Branches and hands must be kept off the hot left cylinder of a mower's V-twin engine, while its cooling air still gets out. We build 200 a year.

Measure from the crankshaft's axis and the engine's mounting face. The cylinder points forward and left at 45 degrees; its cover ends 298 mm from the axis, and its fins lie between heights 80 and 190. Two pairs of M6 threads are available. One pair is in the shroud's left side, on a face 248 mm from the axis, 39 mm ahead of it, at heights 236 and 264. The other is beside the cylinder, on a face square to it and 308 mm from the axis, 77 mm from its centreline toward the engine's nose, at heights 116 and 147. The shroud's screw face is on bosses that end at height 273. Behind them, from height 190 to 284, the shroud's side wall lies 220 mm from the axis, and its slanting wall over the cylinder 279 mm.

The engine shakes, and twigs strike from outside.

The two mounting faces stand at 45 degrees to each other, so one sheet with a single upright fold meets both: a side panel and a nose panel. The nose then passes 10 mm outside the cylinder's cover.

Air gets out through 8 mm holes, staggered 11 mm apart, which open 48 per cent of the perforated field. A finger doesn't pass through them. The holes are cut on the laser together with the outline, so no perforated stock is needed.

I use 2 mm S235. A flat panel that thin would drum on a shaking engine, so both panels have a 22 mm lip folded inward along the top, with a small relief where the folds meet. The guard spans heights 82 to 282, which reaches the upper screws with 18 mm to spare. Four 6.6 mm holes take the screws, and powder coating protects it.

CAD program (CadQuery, mm):

```python
"""Engine guard left."""

import math
import cadquery as cq

CLEAR = {3: 3.4, 4: 4.5, 5: 5.5, 6: 6.6, 8: 9, 10: 11, 12: 13.5, 16: 17.5}
GUARD_T, GUARD_Y, GUARD_KNEE, GUARD_REAR, GUARD_NOSE, GUARD_LOW, GUARD_TOP, GUARD_LIP = 2, 250, -189, -23, 170, 82, 282, 22
GUARD_SIDE_BOLTS, GUARD_NOSE_AT, GUARD_NOSE_BOLTS = [(-39, 236), (-39, 264)], 120, (116, 147)
MESH_D, MESH_STEP, MESH_LOW, MESH_ROWS, MESH_FROM, MESH_SIDE, MESH_NOSE = 8, 11, 108, 11, 20, 12, 7  # the guards' perforated fields; holes in a row of each


def outline(corners, rounded, radius):
    """A face through corners (x, y), with the corner that the selector rounded picks rounded to radius."""
    return cq.Sketch().polygon([*corners, corners[0]]).vertices(rounded).fillet(radius)


def setback(angle, t):
    """From the outer corner of a fold to where its bend begins; the inside radius is one thickness."""
    return 2 * t * math.tan(math.radians(angle) / 2)


def bend(plane, start, end, angle, t):
    """A bend folded down along the edge start to end of a sheet that lies on plane, to the left of that edge.
    Gives the bend and the plane of the flange: x runs from end back to start, y away from the bend."""
    a, b = plane.toWorldCoords(start), plane.toWorldCoords(end)
    along, up = (a - b).normalized(), plane.zDir
    away = up.cross(along)
    body = (
        cq.Workplane(cq.Plane(b, along, along.cross(up)))
        .rect((a - b).Length, t, centered=False)
        .revolve(angle, (0, -t), (-1, -t))
    )
    turn = math.radians(angle)
    normal = up * math.cos(turn) + away * math.sin(turn)
    return body, cq.Plane(b - up * t + normal * t, along, normal)


def mesh(columns):
    """Staggered holes, each as its distance from the guard's knee and its height."""
    return [(MESH_FROM + (k + row % 2 / 2) * MESH_STEP, MESH_LOW + row * MESH_STEP * math.sin(math.radians(60))) for row in range(MESH_ROWS) for k in range(columns - row % 2)]


plane = cq.Plane.named("XZ", origin=(0, GUARD_T - GUARD_Y, 0))
knee, top = GUARD_KNEE + setback(45, GUARD_T), GUARD_TOP - setback(90, GUARD_T)
nose_l, high, lip = GUARD_NOSE - setback(45, GUARD_T), top - 3 - GUARD_LOW, GUARD_LIP - setback(90, GUARD_T)
span = GUARD_REAR - knee - 3

side_bend, side_lip = bend(plane, (GUARD_REAR, top), (knee + 3, top), 90, GUARD_T)
knee_bend, nose = bend(plane, (knee, top - 3), (knee, GUARD_LOW), 45, GUARD_T)
nose_bend, nose_lip = bend(nose, (high + 3, 3), (high + 3, nose_l), 90, GUARD_T)

side_sheet = (
    cq.Workplane(plane)
    .placeSketch(outline([(knee, GUARD_LOW), (GUARD_REAR, GUARD_LOW), (GUARD_REAR, top), (knee + 3, top), (knee + 3, top - 3), (knee, top - 3)], ">X and <Y", 8))
    .extrude(GUARD_T)
    .pushPoints([(GUARD_KNEE + along, z) for along, z in mesh(MESH_SIDE)])
    .circle(MESH_D / 2)
    .cutBlind(GUARD_T)
    .pushPoints(GUARD_SIDE_BOLTS)
    .circle(CLEAR[6] / 2)
    .cutBlind(GUARD_T)
)
side_flange = (
    cq.Workplane(side_lip)
    .placeSketch(outline([(0, 0), (span, 0), (span, lip), (6, lip)], ">X and >Y", 4))
    .extrude(GUARD_T)
)
nose_sheet = (
    cq.Workplane(nose)
    .placeSketch(outline([(0, 0), (high, 0), (high, 3), (high + 3, 3), (high + 3, nose_l), (10, nose_l)], ">Y and (not >X)", 8))
    .extrude(GUARD_T)
    .pushPoints([(z - GUARD_LOW, along - setback(45, GUARD_T)) for along, z in mesh(MESH_NOSE)])
    .circle(MESH_D / 2)
    .cutBlind(GUARD_T)
    .pushPoints([(z - GUARD_LOW, GUARD_NOSE_AT - setback(45, GUARD_T)) for z in GUARD_NOSE_BOLTS])
    .circle(CLEAR[6] / 2)
    .cutBlind(GUARD_T)
)
nose_flange = (
    cq.Workplane(nose_lip)
    .placeSketch(outline([(0, 0), (nose_l - 3, 0), (nose_l - 9, lip), (0, lip)], "<X and >Y", 4))
    .extrude(GUARD_T)
)

result = (
    side_sheet
    .union(side_bend)
    .union(side_flange)
    .union(knee_bend)
    .union(nose_sheet)
    .union(nose_bend)
    .union(nose_flange)
)
```
